The hand cranks a rotary table by this part, at one to two turns a second and with up to 20 N, while the part spins freely on a fixed M6 screw. From the outer face of the thin nut that locks the screw, 10 mm across flats, it is 44.9 mm to the underside of the screw's head, which is 10 mm across and 6 mm high and must not rub the palm. Oil and chips get on it, and 2,000 are needed a year.

It must spin without binding and hide the screw's head. The grip is turned from free-cutting steel bar and satin chromed. It needs no bush: 20 N on a 6 mm screw over 44.5 mm is 20 / (6 × 44.5) = 0.07 MPa.

The bore is 6.2 mm, 0.2 mm over the screw. Between its inner end and the floor of the head's recess it measures 44.5 mm, which leaves 0.4 mm of end play between nut and head. The recess is 10.5 mm across and 6.5 mm deep, so the head lies below the end and the palm never meets it.

Outside, it is 51 mm long and swells from 12 mm at the nut to 16 mm near the free end. The 12 mm end covers the nut, and the thicker end keeps an oily hand from sliding off. Around the head's recess the wall is still at least 1.7 mm.

The model, in build123d:

```python
"""Grip."""

from build123d import *

GRIP_L = 51
GRIP_D = 12
GRIP_WAIST_D = 15
GRIP_END_D = 16
GRIP_BORE, GRIP_HEAD_BORE = 6.2, 10.5
GRIP_CBORE = 6.5

with BuildPart() as grip:
    with BuildSketch(Plane.XZ):
        with BuildLine():
            side = ThreePointArc((GRIP_D / 2, 0), (GRIP_WAIST_D / 2, GRIP_L / 2), (GRIP_END_D / 2, GRIP_L - 1))
            Polyline(side @ 1, (GRIP_END_D / 2 - 1, GRIP_L), (0, GRIP_L), (0, 0), side @ 0)
        make_face()
    revolve(axis=Axis.Z)
    with Locations((0, 0, GRIP_L)):
        CounterBoreHole(GRIP_BORE / 2, GRIP_HEAD_BORE / 2, GRIP_CBORE)

result = grip.part
```
